The cables of an industrial robot rise through a steel pipe in the middle of its fixed base, on which the arm turns. The bundle is up to 27 mm across in its sleeve, and twists half a turn each way at every full swing. This part keeps it from rubbing on steel.

Heights are from the pipe's top end, up positive.
- Pipe: bore 64 mm, outside 70 mm, from 0 down to −175.
- Below it a rough cast hole of 72 mm goes on down to −192, where it opens into the base.
- A seal runs on the outside of the pipe near its top, so nothing may stand out past 70 mm there.
- The part goes in from above, after the pipe is fixed, and must neither turn nor creep down.
- The cables leave both ends at changing angles.
- Dry, 0 to 45 °C; 400 a year.

Acetal slides well against a cable sleeve and turns cleanly from tube; at 400 a year a mould isn't worth its price.

The bore is 48 mm, which leaves the 27 mm bundle free to twist. Both ends open to 58 mm over 16 mm, so cables leaving at up to 17° meet a slope and not an edge. Steeper ones bear on the rim of the mouth, where a sharp edge would chafe their sleeve, so both rims are rounded to a radius of 2 mm.

Only the top 30 mm grips: it is 64.08 mm across in the 64 mm bore. The rest is 63.6 mm and drops in freely, so the press is short. A lip 67 mm across and 4 mm high sits on the pipe's end and stops the liner from creeping down, while staying inside the 70 mm that the seal needs. The bottom reaches −195, 3 mm past the cast hole, so the cables never touch the raw iron.

Held by its press alone, the liner could turn in the cold. Acetal shrinks about 0.0001 per kelvin more than steel, which from 20 to 0 °C takes 0.13 mm off the 64 mm, and the press has only 0.08 mm. Below about 7 °C the grip is gone, and sooner once the acetal has relaxed. So a 3 mm spring pin, 4 mm long, is driven radially into a flat-bottomed hole 2.5 mm deep, with its middle 2 mm under the lip. That leaves about 1.9 mm of acetal between the hole and the slope of the mouth. The 1.5 mm that stands out drops into a slot through the wall of the pipe's end. The slot is asked of the pipe's designer: 3.5 mm wide and 4 mm deep, with its edges broken, since the seal slides on over it. The seal's lip runs at −8, clear of the slot.

The part in build123d (millimetres):

```python
"""Pipe liner. It stands upright as in the robot, with z = 0 at the floor; the pipe's top end is at z = 345."""

import math
from collections import namedtuple
from build123d import *

LEAD_IN = 0.5
TIGHT = 0.02
PITCH = {4: 0.7, 5: 0.8, 6: 1, 8: 1.25, 10: 1.5, 12: 1.75, 16: 2, 20: 2.5}
TAP_DRILL = {4: 3.3, 5: 4.2, 6: 5, 8: 6.8, 10: 8.5, 12: 10.2, 16: 14}


def point(axis, level, at=(0, 0)):
    """The point at that level on an axis; at holds the other two coordinates in the order x, y, z."""
    u, v = at
    return Vector({"X": (level, u, v), "Y": (u, level, v), "Z": (u, v, level)}[axis])


def on(way, level, spots=((0, 0),), turn=0):
    """Planes on the face at that level, which looks along way ("+X" ... "-Z")."""
    return [Plane(point(way[1], level, at), point(way[1], 0, polar(2, [turn])[0]), point(way[1], int(way[0] + "1"))) for at in spots]


def polar(pcd, angles, about=(0, 0)):
    return [(about[0] + pcd / 2 * math.cos(math.radians(a)), about[1] + pcd / 2 * math.sin(math.radians(a))) for a in angles]


def corners(us, vs):
    return [(us[0], vs[0]), (us[1], vs[0]), (us[1], vs[1]), (us[0], vs[1])]


def outline(points, r=0):
    area = sum(a[0] * b[1] - a[1] * b[0] for a, b in zip(points, [*points[1:], points[0]]))
    with BuildSketch() as sketch:
        Polygon(*(points if area > 0 else points[::-1]), align=None)
        if r:
            fillet(sketch.vertices(), r)
    return sketch.sketch


def prism(axis, points, a, b, r=0, edge=0, mode=Mode.ADD):
    """An outline with corners of radius r, extruded from a to b along an axis; edge rounds both rims."""
    plane = {"X": Plane.YZ.offset(a), "Y": Plane.XZ.offset(-a), "Z": Plane.XY.offset(a)}[axis]
    with BuildPart() as part:
        extrude(plane * outline(points, r), b - a, dir=point(axis, 1))
        if edge:
            rims = part.edges().group_by({"X": Axis.X, "Y": Axis.Y, "Z": Axis.Z}[axis])
            fillet(rims[0] + rims[-1], edge)
    add(part.part, mode=mode)


def block(xs, ys, zs, r=0, mode=Mode.ADD):
    with BuildPart() as part:
        with Locations(tuple(sum(span) / 2 for span in (xs, ys, zs))):
            Box(*(span[1] - span[0] for span in (xs, ys, zs)))
        if r:
            fillet(part.edges(), r)
    add(part.part, mode=mode)


def barrel(axis, profile, at=(0, 0), r=0, mode=Mode.ADD):
    """A profile of (radius, level) revolved about an axis; r rounds its corners off the axis."""
    with BuildPart() as part:
        with BuildSketch(Plane.XZ) as sketch:
            Polygon(*profile, align=None)
            if r:
                fillet([v for v in sketch.vertices() if v.X > 0.1], r)
        revolve(axis=Axis.Z)
    add(on("+" + axis, 0, [at])[0].location * part.part, mode=mode)


def rod(axis, d, a, b, at=(0, 0), bore=0, r=0, mode=Mode.ADD):
    barrel(axis, corners((bore / 2, d / 2), (a, b)), at, r, mode)


# Each cut starts on planes that look out of the piece, goes depth into it, and clears what stands up to `above` over it.
Cut = namedtuple("Cut", "kind name planes d depth above shape")


def bored(name, planes, d, depth, above=0):
    return [Cut("bore", name, planes, d, depth, above, None)]


def drill_depth(cut):
    """How deep the full diameter of the drill goes."""
    if cut.kind == "tap":
        return cut.depth + 3 * PITCH[cut.d] + (1 if cut.shape else 0)
    return cut.depth + (3 if cut.kind == "ream" else 0.5)


def tap_depth(cut):
    return cut.depth + (2 * PITCH[cut.d] if cut.shape else 0)


def cutter(cut):
    """What one cut takes away."""
    r, top, floor = cut.d / 2, cut.above, -cut.depth
    with BuildPart() as part:
        if cut.kind == "face":
            Box(*cut.shape, top, align=(Align.CENTER, Align.CENTER, Align.MIN))
        elif cut.kind == "pocket":
            prism("Z", cut.shape, floor, top, r)
        elif cut.kind == "slot":
            with BuildSketch():
                SlotOverall(cut.shape, cut.d)
            extrude(amount=floor)
        elif cut.kind == "groove":
            rod("Z", cut.d + cut.shape, floor, top, bore=cut.d - cut.shape)
        elif cut.kind == "mark":
            prism("X", [(0, floor), (top - floor, top), (floor - top, top)], -cut.shape / 2, cut.shape / 2)
        elif cut.kind == "seat" and cut.shape:
            barrel("Z", [(0, 0), (0, floor), (r, floor), (r, -cut.shape), (r + cut.shape, 0)])
        elif cut.kind in ("bore", "seat", "recess"):
            rod("Z", cut.d, floor, top)
        else:
            core, end = (TAP_DRILL[cut.d] / 2 if cut.kind == "tap" else r), -drill_depth(cut)
            thread = [(core, -tap_depth(cut)), (r, -tap_depth(cut))] if cut.kind == "tap" else []
            barrel("Z", [(0, 0), (0, end - core * math.tan(math.radians(20))), (core, end), *thread, (r, 0)])
    return part.part


def machine(cuts):
    """First the faces and pockets, then the bores, then the holes."""
    for kinds in (("face", "pocket"), ("bore", "seat", "slot", "groove"), ("drill", "tap", "ream", "recess", "mark")):
        tools = [(cutter(cut), cut.planes) for cut in cuts if cut.kind in kinds]
        if tools:
            add([plane.location * tool for tool, planes in tools for plane in planes], mode=Mode.SUBTRACT)


Turned = namedtuple("Turned", "start outside inside cuts teeth keyway", defaults=((), (), None, None))
PRESSURE_ANGLE, BACKLASH = 20, 0.05  # for turned pieces with teeth; the liner has none


def contour(start, steps, side):
    """The (radius, z) corners of a stepped outside (side 1) or bore (side -1), with its square edges broken, save at small steps."""
    raw, z = [], start
    for d, end, *taper in steps:
        raw += [p for p in ((d / 2, z), ((taper[0] if taper else d) / 2, end)) if p not in raw[-1:]]
        z = end
    raw, points = [(raw[0][0] - side * 9, start), *raw, (raw[-1][0] - side * 9, z)], []
    for (r0, z0), (r, z), (r1, z1) in zip(raw, raw[1:], raw[2:]):
        if z0 == z and r1 == r and side * (r - r0) > LEAD_IN and z1 - z > 1:
            points += [(r - side * LEAD_IN, z), (r, z + LEAD_IN)]
        elif z1 == z and r0 == r and side * (r - r1) > LEAD_IN and z - z0 > 1:
            points += [(r, z - LEAD_IN), (r - side * LEAD_IN, z)]
        else:
            points.append((r, z))
    return points


def gap_half_angle(module, count, radius):
    """Half the angle of the gap between two involute teeth at that radius."""
    pitch, pressure = module * count / 2, math.radians(PRESSURE_ANGLE)
    roll = math.acos(min(1, pitch * math.cos(pressure) / radius))
    return (math.pi * module / 2 + BACKLASH) / (2 * pitch) - (math.tan(pressure) - pressure) + math.tan(roll) - roll


def tooth_gaps(module, count):
    """All gaps of a spur gear that has a tooth on +x."""
    root, tip = module * (count / 2 - 1.25), module * (count / 2 + 1.1)
    foot = max(root, module * count / 2 * math.cos(math.radians(PRESSURE_ANGLE)))
    spot = lambda r, side: (r * math.cos(gap_half_angle(module, count, r)), side * r * math.sin(gap_half_angle(module, count, r)))
    with BuildSketch() as gap:
        with BuildLine():
            for side in (1, -1):
                ThreePointArc(spot(foot, side), spot((foot + tip) / 2, side), spot(tip, side))
                if foot > root:
                    Line(spot(root, side), spot(foot, side))
            Line(spot(root, 1), spot(root, -1))
            Line(spot(tip, 1), spot(tip, -1))
        make_face()
    with BuildSketch() as gaps:
        with PolarLocations(0, count, start_angle=180 / count):
            add(gap.sketch)
    return gaps.sketch


def keyway_top(bore, key):
    return bore / 2 - key.seat + key.h + 0.3


BASE_CEILING = 153
PIPE_BORE = 64
PIPE_TOP = 345
LINER_BORE, LINER_ENDS = 48, (BASE_CEILING - 3, PIPE_TOP + 4)  # the harness twists in plastic, with a bell mouth at each end
MOUTH_R = 2  # rounds the rims of both mouths, for cables that leave steeply
PIN_D, PIN_DEPTH, PIN_Z = 3, 2.5, PIPE_TOP - 2  # a spring pin 4 long, which stands out into a slot in the pipe's end and stops the liner from turning
PIPE_LINER = Turned(LINER_ENDS[0], [(PIPE_BORE - 0.4, PIPE_TOP - 30), (PIPE_BORE + 4 * TIGHT, PIPE_TOP), (67, LINER_ENDS[1])],
                    [(LINER_BORE + 10, LINER_ENDS[0] + 16, LINER_BORE), (LINER_BORE, LINER_ENDS[1] - 16), (LINER_BORE, LINER_ENDS[1], LINER_BORE + 10)],
                    bored("pin hole", on("+Y", PIPE_BORE / 2 + 2 * TIGHT, [(0, PIN_Z)]), PIN_D, PIN_DEPTH, above=1))
piece = PIPE_LINER

end = piece.outside[-1][1]
inside = contour(piece.start, piece.inside, -1) if piece.inside else [(0, piece.start), (0, end)]
with BuildPart() as part:
    barrel("Z", contour(piece.start, piece.outside, 1) + inside[::-1])
    fillet([rim for rim in part.edges().filter_by(GeomType.CIRCLE) if abs(rim.radius - (LINER_BORE + 10) / 2) < 0.01], MOUTH_R)
    if piece.teeth:
        module, count, z0, z1 = piece.teeth
        extrude(Plane.XY.offset(z0) * tooth_gaps(module, count), z1 - z0, dir=(0, 0, 1), mode=Mode.SUBTRACT)
    if piece.keyway:
        key, bore = piece.keyway, min(step[0] for step in piece.inside)
        block((0, keyway_top(bore, key)), (-key.b / 2, key.b / 2), (piece.start, end), mode=Mode.SUBTRACT)
    machine(piece.cuts)

result = part.part
```
